- Joins a robot's cast forearm to the reducer that rolls it.
- Datum: the reducer's output face; z toward the forearm.
- Output: Ø126, standing 7.5 mm proud of its fixed Ø144 case. Twelve M8 threads on Ø80, from 15°; a 6 mm dowel at radius 40, 180°, 4.5 mm proud.
- A fixed ring faces the hub at z = −11, Ø147 to 178. A face seal, Ø158 and 4.5 mm high as fitted, runs on it.
- Forearm: joint face at z = 15, outside Ø176, rough cored hole Ø104. Twelve M6 threads slant inward at 45°, crossing the face on Ø142 from 15°. Two 6 mm dowel holes on Ø160, at 30° and 180°.
- A thin sleeve, bore Ø174.5, covers z = −10 to 15.
- Cable gland: Ø21 hole in the middle.
- Loads: 770 Nm bending, 350 Nm torque. IP67.
- 300 a year.

Nearly every face is round and concentric, so I turn the hub from 6061-T6 and drill it afterwards. The slanted holes need an indexing fixture.

An Ø126 recess centres it on the output, and 21 mm of metal lies under the M8 heads. An Ø158 step round the recess holds the seal.

The forearm's hole is rough, so the Ø101 spigot only leads it on. Two pressed dowels locate it. An O-ring of 112 × 2 seals the joint face.

The M6 heads sink into the rim, where the sleeve hides them. Bending pulls the worst screw position with 4 × 770 / (12 × 0.142) = 1.8 kN across the joint, or 2.6 kN along a 45° screw. A tightened high-strength M6 holds several times that.

The price of the slant is a thin edge: the screw seats run out less than 1 mm from the hub's rear face. No load passes there.

The model, in CadQuery:

```python
"""Forearm hub. The origin lies on the drive's seat, with z toward the forearm; the output face, the brief's z = 0, is at z = 61 here."""

import math
import cadquery as cq

SEAM_4 = 250
SINK_4 = 50
BAND_END = 276
BAND, BAND_D = 0.76, 176
HUB_D = 101
HUB_SCREWS = 12
HUB_SCREW = 6
HUB_CIRCLE = 142
HUB_SLANT = 45
HUB_GRIP = 11
HUB_DOWEL, HUB_DOWEL_AT, HUB_DOWEL_ANGLES = 6, 80, (30, 180)
HUB_RING = (112, 2)
CLEARANCE = {3: 3.4, 4: 4.5, 5: 5.5, 6: 6.6, 8: 9, 10: 11, 12: 13.5}
COUNTERBORE = {3: 6.5, 4: 8, 5: 10, 6: 11, 8: 15, 10: 18, 12: 20}
SLIP = 0.04
DOWEL_SLIP = 0.03  # oversize of a slip reamer
SQUEEZE = 0.22
LEAD_IN, BREAK = 0.5, 0.3  # chamfers
SEAL_DEPTH = 3.5

# the roll drive
PLATE = 8  # the flange between seat and reducer
LENGTH = 53
OUTPUT = 126
OUT_COUNT, OUT_SIZE, OUT_CIRCLE, OUT_DOWEL = 12, 8, 80, 6
DECK = 21  # the next link's thickness under the output screws
TUBE = 21
SEAM_SEAL = 158
GAP = 1

FACE = PLATE + LENGTH
DOWEL_OUT = OUT_DOWEL - 1.5
MOUTH = SINK_4 + GAP
SEAL = MOUTH + SEAL_DEPTH
HUB_FACE = BAND_END - (SEAM_4 - SINK_4)
HUB_BACK, HUB_RIM = FACE + DECK, BAND_D - 2 * BAND - SLIP


def reamed(d, depth, sink=0):
    """The tool for a reamed blind hole that goes down from the origin."""
    core, deep = round(d - 0.2, 1), depth + 0.5
    mouth = [(0, 1), (sink / 2 + 1, 1), (d / 2, (d - sink) / 2)] if sink else [(0, 1), (d / 2, 1)]
    tip = -deep - core / 2 / math.tan(math.radians(70))
    return (
        cq.Workplane("XZ")
        .polyline([*mouth, (d / 2, -depth), (core / 2, -depth), (core / 2, -deep), (0, tip)])
        .close()
        .revolve(360, (0, 0, 0), (0, 1, 0))
    )


# turned body, with the well that covers the reducer and centres on its output
hub = (
    cq.Workplane("XZ")
    .polyline([
        (TUBE / 2, HUB_BACK),
        (TUBE / 2, FACE),
        (OUTPUT / 2, FACE),
        (OUTPUT / 2, SEAL),
        (SEAM_SEAL / 2, SEAL),
        (SEAM_SEAL / 2, MOUTH),
        (HUB_RIM / 2, MOUTH),
        (HUB_RIM / 2, HUB_FACE),
        (HUB_D / 2, HUB_FACE),
        (HUB_D / 2, HUB_BACK),
    ])
    .close()
    .revolve(360, (0, 0, 0), (0, 1, 0))
)
inner, outer = cq.selectors.RadiusNthSelector(0), cq.selectors.RadiusNthSelector(-1)
hub = hub.faces(">Z").edges(inner).chamfer(LEAD_IN)
hub = hub.faces(">Z").edges(outer).chamfer(1)
hub = hub.faces("<Z").edges().chamfer(BREAK)
hub = hub.faces("|Z").faces(">Z[1]").edges(inner).chamfer(BREAK)
hub = hub.faces("|Z").faces(">Z[-2]").edges(outer).chamfer(BREAK)

# output screws
hub = (
    hub.faces(">Z")
    .workplane(origin=(0, 0, 0))
    .polarArray(OUT_CIRCLE / 2, 180 / OUT_COUNT, 360, OUT_COUNT)
    .hole(CLEARANCE[OUT_SIZE])
)

# output dowel
output_dowel = reamed(OUT_DOWEL + DOWEL_SLIP, min(DECK + 2.5, OUT_DOWEL + 4), OUT_DOWEL + 2 * LEAD_IN)
hub = hub.cut(output_dowel.rotate((0, 0, 0), (1, 0, 0), 180).translate((-OUT_CIRCLE / 2, 0, FACE)))

# forearm dowels
forearm_dowel = reamed(HUB_DOWEL, 2 * HUB_DOWEL - DOWEL_OUT).translate((HUB_DOWEL_AT, 0, HUB_FACE))
for angle in HUB_DOWEL_ANGLES:
    hub = hub.cut(forearm_dowel.rotate((0, 0, 0), (0, 0, 1), angle))

# slanted forearm screws and their seats
slant = math.radians(HUB_SLANT)
seat = cq.Workplane(
    cq.Plane(origin=(HUB_CIRCLE / 2, 0, HUB_FACE), xDir=(0, 1, 0), normal=(math.cos(slant), 0, -math.sin(slant)))
).workplane(offset=HUB_GRIP)
screw_seat = seat.circle(COUNTERBORE[HUB_SCREW] / 2).extrude(18)
forearm_screw = seat.circle(CLEARANCE[HUB_SCREW] / 2).extrude(-(HUB_GRIP + 4))
screw = screw_seat.union(forearm_screw)
for k in range(HUB_SCREWS):
    hub = hub.cut(screw.rotate((0, 0, 0), (0, 0, 1), 360 * (k + 0.5) / HUB_SCREWS))

# an O-ring's groove: mean diameter, width, depth
bore, cord = HUB_RING
width, depth = 1.1 * cord + 0.5, (1 - SQUEEZE) * cord
mean = bore - 0.4 + width
groove = (
    cq.Workplane("XY", origin=(0, 0, HUB_FACE))
    .circle((mean + width) / 2)
    .circle((mean - width) / 2)
    .extrude(-depth)
)

result = hub.cut(groove)
```
